A worm gearmotor has to hang under the plastic deck of a ball feeder, and this part joins the two, against a torque of up to 4.5 N m. With the output shaft as origin, the gearbox face is 58 x 40 mm, centred at x 9; it has a collar 14 mm across and 3 high round the shaft, and four M4 threads 40 x 28 apart, also centred at x 9. The deck offers four bosses for 3.5 mm screws at x ±16, y ±27.7, and two 3 mm pegs at x 0, y ±27. The shaft runs in a hub with its own bearings, so the motor must be free to shift 0.25 mm any way before it is fixed. Make 10,000 a year, for a damp but covered place.

The hub decides where the shaft runs, so this plate must hold firmly without locating. The holes for the deck's screws are 4.4 mm and those for the pegs 3.5 mm, which gives the 0.25 mm of float; the pegs keep the plate roughly in place while the motor finds its centre, and the screws then clamp it.

On the gearbox side the fit is closer: a 14.2 mm hole round the collar and four of 4.5 mm for the M4 screws.

Flat galvanised steel of 1.5 mm is enough. 4.5 N m shared by four screws at a radius of 32 mm is 35 N each. The outline simply wraps the holes, 57 by 67 mm, with 6 mm from screw centres to the edge, so one stroke of a compound die makes it, without a bend.

The part in CadQuery (millimetres):

```python
"""Motor plate."""

from math import cos, radians, sin
import cadquery as cq

COVER_FIXING_AT = 60
MOUNT_T, MOUNT_FIXING_R, MOUNT_EDGE, MOUNT_CORNER_R, MOUNT_PEG_Y, MOUNT_PEG_D, MOUNT_FLOAT = 1.5, 32, 6, 3, 27, 3, 0.25
GEARBOX, GEARBOX_X = (58, 40, 34), 9
GEARBOX_HOLES = (40, 28)
BUSH_D = 14
M4_CLEAR = 4.5
LARGE_CLEAR = 3.9

MOTOR_FIXINGS = [(GEARBOX_X + i * GEARBOX_HOLES[0] / 2, j * GEARBOX_HOLES[1] / 2) for i in (-1, 1) for j in (-1, 1)]
MOUNT_X, MOUNT_Y = MOUNT_FIXING_R * cos(radians(COVER_FIXING_AT)), MOUNT_FIXING_R * sin(radians(COVER_FIXING_AT))  # the deck's four bosses
MOUNT_FIXINGS = [(i * MOUNT_X, j * MOUNT_Y) for i in (-1, 1) for j in (-1, 1)]
MOUNT_PEGS = [(0, side * MOUNT_PEG_Y) for side in (1, -1)]


def mount_outline():
    back, front, side = MOUNT_X + MOUNT_EDGE, GEARBOX_X + GEARBOX_HOLES[0] / 2 + MOUNT_EDGE, MOUNT_Y + MOUNT_EDGE
    half = [(front, GEARBOX[1] / 2), (back, side), (-back, side)]
    return half + [(x, -y) for x, y in half[::-1]]


def mount_holes():
    """The motor plate's holes as (places, diameter): the gearbox's collar and screws, its own screws, and the deck's pegs."""
    return [([(0, 0)], BUSH_D + 0.2), (MOTOR_FIXINGS, M4_CLEAR), (MOUNT_FIXINGS, LARGE_CLEAR + 2 * MOUNT_FLOAT), (MOUNT_PEGS, MOUNT_PEG_D + 2 * MOUNT_FLOAT)]


plate = (
    cq.Workplane("XY")
    .polyline(mount_outline())
    .close()
    .extrude(MOUNT_T)
    .edges("|Z")
    .fillet(MOUNT_CORNER_R)
)
for places, d in mount_holes():
    plate = plate.faces(">Z").workplane(origin=(0, 0, 0)).pushPoints(places).hole(d)

result = plate
```
